This part carries a ring-shaped diamond blade on a dicing spindle at 40,000 rpm, wet with deionised water. Measure from the blade's rear face, in mm.

Behind it: the spindle nose, a 1:5 taper, 16 across at its large end 9.5 back, 10.5 long; a 20 shaft from 10.5 back; the housing 22.5 back, whose air bearing must stay dry.

In front: an M6 bolt and 16 x 3 washer pull the part on with 4,200 N. An M18x1 puller frees it.

The blade has a 40 bore and is up to 1 thick. A 52 flange clamps it on a ring from 49 to 51.4. The flange's 25 bore is parallel from 2.1 to 4.2 ahead, or 1 further with the thickest blade, and needs centring within 0.005. An M24x1 nut, threaded from 7.75 to 15 ahead, presses with 540 N.

The blade's seat must run true within 2 µm and allow 0.15 of refacing. We need 600 a year, without forming tools.

Blade, flange and taper must share one axis, so this is one piece, turned from aged 17-4PH bar. It stays bare in the water. Taper, pilot, flange band and blade seat are ground in one holding.

- **Taper:** the bore is 11 long, so the nose ends 0.5 short of the washer. A pocket of 17 takes the washer, and a mouth of 22 clears the shaft.
- **Blade:** a 39.99 pilot centres it and a land from 49 to 51.4 squares it. The face inside is dished by up to 0.35 and the pilot runs on into it, so 0.2 can be stoned off.
- **Flange:** a 24.995 band, 3.2 to 3.7 ahead, stays in the bore with every blade. At 0.5 wide, its diagonal is no longer than the bore, so it can't wedge.
- **Nut:** the thread has 4.3 of full crest, all of it covered by the nut.
- **Water:** a 36 collar behind a 31 neck throws it off, 1.5 short of the housing.

CAD program (CadQuery, mm):

```python
"""Mount."""

from math import radians, tan
import cadquery as cq

RIM_D = 52
EDGE = 0.3
LAND_BORE = 49  # inner edge of the lands that pinch the blade
BOSS_D = 25  # sliding fit of the front flange
BOSS_PLAY = 0.005
ROOT_R = 0.5
PITCH = 1
NUT_THREAD = 24  # M24x1
PULLER_THREAD = 18  # M18x1 for the puller that frees the taper
THREAD_L = 5.5
CREST_L = 5  # the nut thread then slopes into its run-out, so that the front flange doesn't catch behind it
THREAD_CHAMFER = 0.7
RUNOUT_W = 2 * PITCH
NUT_RUNOUT_D = 22.4
PULLER_RUNOUT_D = 18.4
MOUNT_H = 21
MOUNT_RIM = 3.5
CONE_ANGLE = 45
COLLAR_D = 36
COLLAR_H = 5
COLLAR_CHAMFER = 1
NECK_D = 31  # groove under the collar
NECK_R = 1
MOUTH_D = 22
MOUTH_DEPTH = 11.5
MOUTH_CHAMFER = 0.5
TAPER_D = 16  # seat of the spindle nose, at its large end
TAPER = 1 / 5  # ISO 1119 cone 1:5
TAPER_L = 11
TAPER_EDGE = 0.2  # keeps burrs out of both ends of the taper
BLADE_BORE = 40  # blade flange for a hubless ring blade
PILOT_PLAY = 0.01
PILOT_H = 1.2
LAND_RELIEF = 0.35  # the pilot runs on behind the land at full size, so the land may be refaced by 0.2
BAND_W = 0.5  # blade and front flange are centred by bands too short to wedge, and squared by the land
LEAD_ANGLE = 20  # cones that lead onto both bands
BAND_Z = -3.2  # the boss's band stays in the bore with blades up to 1 thick
BOSS_ROOT_D = 24
BOSS_L = 7.5
POCKET_D = PULLER_THREAD - PITCH  # room for the spindle's M6 centre bolt and its own 16 x 3 washer
PILOT_D = BLADE_BORE - PILOT_PLAY
JOURNAL_D = BOSS_D - BOSS_PLAY
CONE_RISE = 1 / (2 * tan(radians(CONE_ANGLE)))  # height per mm of diameter
LEAD_RISE = 1 / (2 * tan(radians(LEAD_ANGLE)))
PILOT_TIP_D = PILOT_D - (PILOT_H - BAND_W) / LEAD_RISE
BOSS_ROOT_Z = BAND_Z + (JOURNAL_D - BOSS_ROOT_D) * LEAD_RISE
LEAD_Z = BAND_Z - BAND_W - (JOURNAL_D - NUT_RUNOUT_D) * LEAD_RISE
NECK_Z = MOUNT_RIM + (RIM_D - NECK_D) * CONE_RISE
COLLAR_Z = MOUNT_H - COLLAR_H
SHOULDER_Z = MOUNT_H - MOUTH_DEPTH
SEAT_Z = SHOULDER_Z - TAPER_L
TAPER_END_D = TAPER_D - TAPER * TAPER_L
NOSE_L = BOSS_L + RUNOUT_W + THREAD_L
RUNOUT_Z = CREST_L - NOSE_L + (NUT_THREAD - NUT_RUNOUT_D) * LEAD_RISE


def turned(*points):
    """The (radius, z) profile revolved about the Z axis."""
    return cq.Workplane("XZ").polyline(points).close().revolve(360, (0, 0, 0), (0, 1, 0))


def circles(body, *places):
    """The round edges at the given (diameter, z)."""
    return body.edges("%CIRCLE").filter(
        lambda e: any(abs(2 * e.radius() - d) < 1e-3 and abs(e.Center().z - z) < 1e-3 for d, z in places))


# Rim, cone, neck and collar
mount = turned((0, 0), (RIM_D / 2, 0), (RIM_D / 2, MOUNT_RIM), (NECK_D / 2, NECK_Z), (NECK_D / 2, COLLAR_Z),
               (COLLAR_D / 2, COLLAR_Z), (COLLAR_D / 2, MOUNT_H), (0, MOUNT_H))
# Dished relief inside the land
mount = mount.cut(turned((PILOT_D / 2, 0), (LAND_BORE / 2, 0), (PILOT_D / 2, LAND_RELIEF)))
# Blade pilot, centring band and nut thread, with their lead-ins
mount = mount.union(turned(
    (0, 0), (0, -NOSE_L), (NUT_THREAD / 2, -NOSE_L), (NUT_THREAD / 2, CREST_L - NOSE_L),
    (NUT_RUNOUT_D / 2, RUNOUT_Z), (NUT_RUNOUT_D / 2, LEAD_Z), (JOURNAL_D / 2, BAND_Z - BAND_W),
    (JOURNAL_D / 2, BAND_Z), (BOSS_ROOT_D / 2, BOSS_ROOT_Z), (BOSS_ROOT_D / 2, -PILOT_H),
    (PILOT_TIP_D / 2, -PILOT_H), (PILOT_D / 2, -BAND_W), (PILOT_D / 2, 0)))
# Mouth and spindle taper
mount = mount.cut(turned((0, SEAT_Z), (TAPER_END_D / 2, SEAT_Z), (TAPER_D / 2, SHOULDER_Z),
                         (MOUTH_D / 2, SHOULDER_Z), (MOUTH_D / 2, MOUNT_H), (0, MOUNT_H)))
# Puller thread, its run-out and the bolt pocket
z = -NOSE_L
for d, end in ((PULLER_THREAD, THREAD_L - NOSE_L), (PULLER_RUNOUT_D, -BOSS_L), (POCKET_D, SEAT_Z)):
    mount = mount.cut(cq.Workplane("XY").workplane(offset=z).circle(d / 2).extrude(end - z))
    z = end

mount = circles(mount, (COLLAR_D, MOUNT_H)).chamfer(COLLAR_CHAMFER)
mount = circles(mount, (MOUTH_D, MOUNT_H)).chamfer(MOUTH_CHAMFER)
mount = circles(mount, (NUT_THREAD, -NOSE_L)).chamfer(THREAD_CHAMFER)
mount = circles(mount, (COLLAR_D, COLLAR_Z), (RIM_D, 0), (PULLER_THREAD, -NOSE_L)).chamfer(EDGE)
mount = circles(mount, (TAPER_D, SHOULDER_Z), (TAPER_END_D, SEAT_Z)).chamfer(TAPER_EDGE)
mount = circles(mount, (NECK_D, NECK_Z), (NECK_D, COLLAR_Z)).fillet(NECK_R)
mount = circles(mount, (MOUTH_D, SHOULDER_Z), (BOSS_ROOT_D, -PILOT_H)).fillet(ROOT_R)

result = mount
```
